This pinion sits at the centre of an oil filter wrench. A ratchet turns it, and it swings three jaw arms onto the can. Datum: its axis and the mid-plane between two frame plates.

- Drive: 3/8 in square to ISO 1174 size 10, with a sprung ball that must hold the tool on. The ratchet must not rub on the plate.
- Bearings: a 17 mm bore in each plate. The plates' inner faces lie 2.575 mm from the mid-plane and their outer faces 5.235 mm. Nothing may stand proud on the filter side.
- Mesh: three arms, 4.76 mm thick, pivoted 28 mm from the axis and 120 degrees apart. Their teeth are cut as on a 13-tooth wheel, module 2.5, 25 degree pressure angle, no shift, tip radius 18.75 mm, each tooth thinned by 0.3 mm for backlash. All three arms are identical and must move alike.
- Load: 40 N m, shared by three meshes.
- Greased, in oily surroundings.
- 50,000 a year.

Three identical arms only mesh alike if the tooth count divides by three. Nine teeth have a pitch radius of 11.25 mm, and a profile shift of 0.2 modules fills the 28 mm centre distance. The shift also matters for cutting: at 25 degrees it brings the undercut limit down from just over 11 teeth to 9.

The toothed band is 4.8 mm wide, so the plates trap it with 0.35 mm of play. The 16.7 mm journals are smaller than the 17.25 mm root circle, which lets the hob run out.

The square is broached right through, 9.65 mm across flats, from a 9.8 mm pilot that leaves a trace in each flat. A turned recess 5.5 mm in takes the ball. The hub is 11.5 mm long and stands 1.3 mm proud on the drive side, where the ratchet seats. Its other face lies 5.0 mm from the mid-plane; pushed through the 0.175 mm of play on that side, it stays 0.06 mm inside the outer face of the filter-side plate. At 5.1 mm it would stand 0.04 mm proud. C45 is turned, hobbed, broached and hardened for the 1.3 kN on each tooth, then blackened and oiled.

CAD program (CadQuery, mm):

```python
"""Pinion."""

from math import acos, cos, pi, radians, sin, tan
import cadquery as cq

FIRST_PIVOT = 90
BORE_D = 17
MODULE = 2.5
PRESSURE_ANGLE = 25  # with the shift, keeps the pinion free of undercut
SHIFT = 0.2  # on the pinion
PINION_TEETH = 9  # divisible by the jaws, so that all mesh in one phase
WHEEL_TEETH = 13
SECTOR_AT = 78.5  # the middle tooth, from the arm's length
PINION_FILLET = 0.8
RATIO = WHEEL_TEETH / PINION_TEETH
SQUARE = 9.65  # takes a 3/8 in square drive, ISO 1174 size 10
SQUARE_CORNER = 0.8
SQUARE_AT = 45
PILOT_D = 9.8  # leaves a trace in each flat
LEAD_IN_D = 12  # on the ratchet's side
JOURNAL_D = BORE_D - 0.3
HUB_L = 11.5  # the depth of an ISO 1174 square; the ratchet seats on the hub, clear of the plate
HUB_TOP = 5  # the filter-side face, from the middle of the band; the play doesn't push it out of the plate
HUB_SEAT = HUB_TOP - HUB_L
RECESS_AT = 5.5  # for the drive's ball, from the seat, ISO 1174
RECESS_D = 11.4
RECESS_W = 2  # its floor, between ramps of 45 degrees
BAND_W = 4.8
EDGE_BREAK = 0.3
ARM_AT = 68.5  # from the radius through its pivot
TOOTH_AT = (FIRST_PIVOT + 180 / PINION_TEETH + (180 - ARM_AT - SECTOR_AT) * RATIO) % (360 / PINION_TEETH)


def polar(radius, angle):
    return radius * cos(angle), radius * sin(angle)


def tip_radius(teeth, shift=0):
    return MODULE * (teeth / 2 + shift + 1)


def root_radius(teeth, shift=0):
    return MODULE * (teeth / 2 + shift - 1.25)


def tooth(teeth, shift=0):
    """One involute tooth along +x, with radial flanks from the base circle to below the root."""
    pressure = radians(PRESSURE_ANGLE)
    base, tip = MODULE * teeth / 2 * cos(pressure), tip_radius(teeth, shift)
    half = (pi / 2 + 2 * shift * tan(pressure)) / teeth + tan(pressure) - pressure
    rolls = [0, 0.7 * acos(base / tip), acos(base / tip)]
    flank = [polar(base / cos(a), half - tan(a) + a) for a in rolls]
    opposite = [(x, -y) for x, y in flank]
    return (
        cq.Workplane("XY")
        .lineTo(*flank[0])
        .threePointArc(flank[1], flank[2])
        .threePointArc((tip, 0), opposite[2])
        .threePointArc(opposite[1], opposite[0])
        .close()
    )


root, ramp = root_radius(PINION_TEETH, SHIFT), (RECESS_D - PILOT_D) / 2

hub = (
    cq.Workplane("XY", origin=(0, 0, HUB_SEAT))
    .circle(JOURNAL_D / 2)
    .extrude(HUB_L)
    .edges("%CIRCLE")
    .chamfer(EDGE_BREAK)
)

band = cq.Workplane("XY").circle(root).extrude(BAND_W / 2, both=True)
one_tooth = tooth(PINION_TEETH, SHIFT).extrude(BAND_W / 2, both=True)
for i in range(PINION_TEETH):
    band = band.union(one_tooth.rotate((0, 0, 0), (0, 0, 1), i * 360 / PINION_TEETH))
band = band.edges("|Z").filter(lambda e: abs(e.Center().Length - root) < 0.01).fillet(PINION_FILLET)

recess = (
    cq.Workplane("XZ", origin=(0, 0, HUB_SEAT + RECESS_AT))
    .polyline([
        (PILOT_D / 2, -RECESS_W / 2 - ramp),
        (RECESS_D / 2, -RECESS_W / 2),
        (RECESS_D / 2, RECESS_W / 2),
        (PILOT_D / 2, RECESS_W / 2 + ramp),
    ])
    .close()
    .revolve(360, (0, 0), (0, 1))
)

square = (
    cq.Workplane("XY")
    .rect(SQUARE, SQUARE)
    .extrude(HUB_L, both=True)
    .edges("|Z")
    .fillet(SQUARE_CORNER)
    .rotate((0, 0, 0), (0, 0, 1), SQUARE_AT - TOOTH_AT)
)

result = (
    hub.union(band)
    .faces("<Z")
    .workplane(origin=(0, 0, HUB_SEAT))
    .cskHole(PILOT_D, LEAD_IN_D, 90)
    .cut(recess)
    .cut(square)
)
```
